Each corner of a field robot has an upright steering motor and a controller standing in an open bracket. They need a lid that sheds rain and takes knocks; the units inside are sealed themselves.

Datum: the steering axis at the top of the bracket's floor; x forward, z up.

- The bracket is 220 mm wide. Its back is at x −52, up to z 195. Its cheeks' front edges slope from x 48 at the floor to x −15 at z 195.
- Behind the bracket's back stands a rigid mount, 100 mm wide, with its face at x −52 and its top at z 208.
- The floor has 5.5 mm holes at x 85, y ±93, reached from below.
- The motor ends in a 44 mm round encoder at z 235. The controller reaches x 77, y ±70, z 198.
- A front tab, 116 mm wide, has its face at x 117 and its top at z 51. Two fittings, up to 37 mm across, stand out of it at y ±27, z 25 and stay reachable.
- Removable without disturbing cables.
- 200 a year.

This is a rain hood with no structural load, so 1.5 mm 5052 sheet will do. At 200 a year I laser-cut and fold it, and powder coat it white.

One blank gives the front, a sloping nose, the roof, a short back and both sides. The roof's underside is 8.5 mm above the encoder. Ahead of x 25 it falls by about 16°, since the controller is lower than the motor. The sides follow the bracket's sloping cheeks with a 1 mm gap, so the two together close the flanks. The seams along the sides' upper edges are welded before coating.

The front has a notch, 124 mm wide at its foot and 96 at its head, that clears both fittings. Its head lies 6 mm below the tab's top, so sheet and tab overlap and water runs off outside.

Two inward feet rest on the floor and take M5 clinch nuts. The screws come from below, and the cover lifts off.

The back's outer face is at x −51, 1 mm ahead of the mount. Flush with the bracket's back, at x −52, it would have no gap to the mount between z 197 and 208, and the coating or a small folding error would make it foul. The sides' rear edges end at x −51 too, so that they meet the back.

The part in build123d (millimetres):

```python
"""Steering cover. x runs from the steering axis; heights are from the ground, so the top of the bracket's floor, the brief's z 0, is at z 565 here."""

import math
from build123d import *

MODULE_BACK, MODULE_NOSE, MODULE_W, MODULE_Z, MODULE_TOP = -52, 120, 220, 562, 810
BRACKET_T, BRACKET_TOP, CHEEK_TOP_X, CHEEK_FOOT_X = 3, 760, -15, 48
COVER_T, RIDGE_X, NOSE_TOP, NOTCH_FOOT, NOTCH_HEAD, NOTCH_TOP = 1.5, 25, 782, 62, 48, 610
FOOT_X, FOOT_Y, FOOT_L, FOOT_W = 85, 93, 40, 24
CLINCH = {4: (5.4, 7.9, 2), 5: (6.4, 8.7, 2), 6: (8.7, 11, 4)}  # shank, body, height
DOWN = (Align.CENTER, Align.CENTER, Align.MAX)
SUB = Mode.SUBTRACT


def spots(place, points, z=0):
    """Places at points of a face."""
    return [place * Pos(x, y, z) for x, y in points]


def facing(origin, z, x):
    return Plane(origin=origin, z_dir=z, x_dir=x).location


HERE = Location()


def drill(places, d, depth):
    """Holes that go down from each place."""
    with Locations(*places):
        Cylinder(d / 2, depth, align=DOWN, mode=SUB)


def polygon(place, corners):
    """A sketch through corners (x, y) or, rounded, (x, y, radius)."""
    with BuildSketch(Plane(place)) as outline:
        with BuildLine():
            Polyline(*[c[:2] for c in corners], close=True)
        make_face()
        for corner in (c for c in corners if len(c) > 2):
            fillet(outline.vertices().sort_by_distance(corner[:2])[0], corner[2])
    return outline.sketch


def plate(place, corners, t, mode=Mode.ADD):
    extrude(polygon(place, corners), t, dir=Plane(place).z_dir, mode=mode)


def fold(edge, x0, x1, angle, t, r=None):
    """A bend along the x of a sheet's edge (y points out of the sheet, z through it). Gives the edge where the flat goes on."""
    pivot = Pos(0, 0, t + (r or t) if angle > 0 else -(r or t))
    axis = Plane(edge * pivot)
    revolve(polygon(edge * Rot(90, 0, 0), [(x0, 0), (x1, 0), (x1, t), (x0, t)]), Axis(axis.origin, axis.x_dir * math.copysign(1, angle)), abs(angle))
    return edge * pivot * Rot(angle, 0, 0) * pivot.inverse()


def flange(edge, x0, x1, angle, length, t, corner=0):
    """A bend and the flat after it. Gives the flat's far edge."""
    flat = fold(edge, x0, x1, angle, t)
    tip = (corner,) if corner else ()
    plate(flat, [(x0, 0), (x1, 0), (x1, length, *tip), (x0, length, *tip)], t)
    return flat * Pos(0, length, 0)


FEET = [(FOOT_X, -FOOT_Y), (FOOT_X, FOOT_Y)]
COVER_FRONT = facing((MODULE_NOSE, 0, 0), (-1, 0, 0), (0, -1, 0))
COVER_BACK = MODULE_BACK + 1  # a gap to the mount, which stands against the bracket's back and rises past it
SLOPE = math.degrees(math.atan2(MODULE_TOP - NOSE_TOP, MODULE_NOSE - RIDGE_X))

t, knee, seam = COVER_T, 2 * COVER_T, 0.2
half, roof, sole = MODULE_W / 2 - knee, MODULE_W / 2 - t - seam, MODULE_Z + BRACKET_T + knee
brow, crest = knee * math.tan(math.radians(45 - SLOPE / 2)), knee * math.tan(math.radians(SLOPE / 2))
top, back = NOSE_TOP - brow, lambda x: MODULE_NOSE - knee - x
cheek = lambda z: CHEEK_FOOT_X + 1 + (CHEEK_TOP_X - CHEEK_FOOT_X) * (z - MODULE_Z) / (BRACKET_TOP - MODULE_Z)
with BuildPart() as cover:
    plate(COVER_FRONT, [(-half, MODULE_Z), (-NOTCH_FOOT, MODULE_Z), (-NOTCH_HEAD, NOTCH_TOP, 8), (NOTCH_HEAD, NOTCH_TOP, 8), (NOTCH_FOOT, MODULE_Z), (half, MODULE_Z), (half, top), (-half, top)], t)
    edge = fold(COVER_FRONT * Pos(0, top), t - half, half - t, 90 - SLOPE, t)
    run = math.hypot(MODULE_TOP - NOSE_TOP, MODULE_NOSE - RIDGE_X) - brow - crest
    plate(edge, [(t - half, 0), (half - t, 0), (half - t, knee), (roof, knee), (roof, run), (-roof, run), (-roof, knee), (t - half, knee)], t)
    edge = flange(edge * Pos(0, run), -roof, roof, SLOPE, RIDGE_X - COVER_BACK - crest - knee, t)
    flange(edge, -roof, roof, 90, MODULE_TOP - BRACKET_TOP - 2 - knee, t)
    for way in (-1, 1):  # sides; the seams along their upper edges are welded before coating, and drawn open
        side = fold(COVER_FRONT * Pos(way * half, 0) * Rot(0, 0, -90 * way), -way * sole, -way * (top - t), 90, t)
        outline = [(sole, 0), (sole, back(cheek(sole))), (BRACKET_TOP + 1, back(cheek(BRACKET_TOP + 1)), 8), (BRACKET_TOP + 1, back(COVER_BACK)), (MODULE_TOP, back(COVER_BACK), knee),
                   (MODULE_TOP, back(RIDGE_X)), (NOSE_TOP + 1, t), (top - t, t), (top - t, 0)]
        plate(side, [(-way * z, *rest) for z, *rest in outline], t)
        flange(side * Pos(-way * sole, back(FOOT_X)) * Rot(0, 0, -90 * way), -FOOT_L / 2, FOOT_L / 2, 90, FOOT_W, t, 3)
    drill(spots(HERE, FEET, MODULE_Z + BRACKET_T + t), CLINCH[5][0], t)

result = cover.part
```
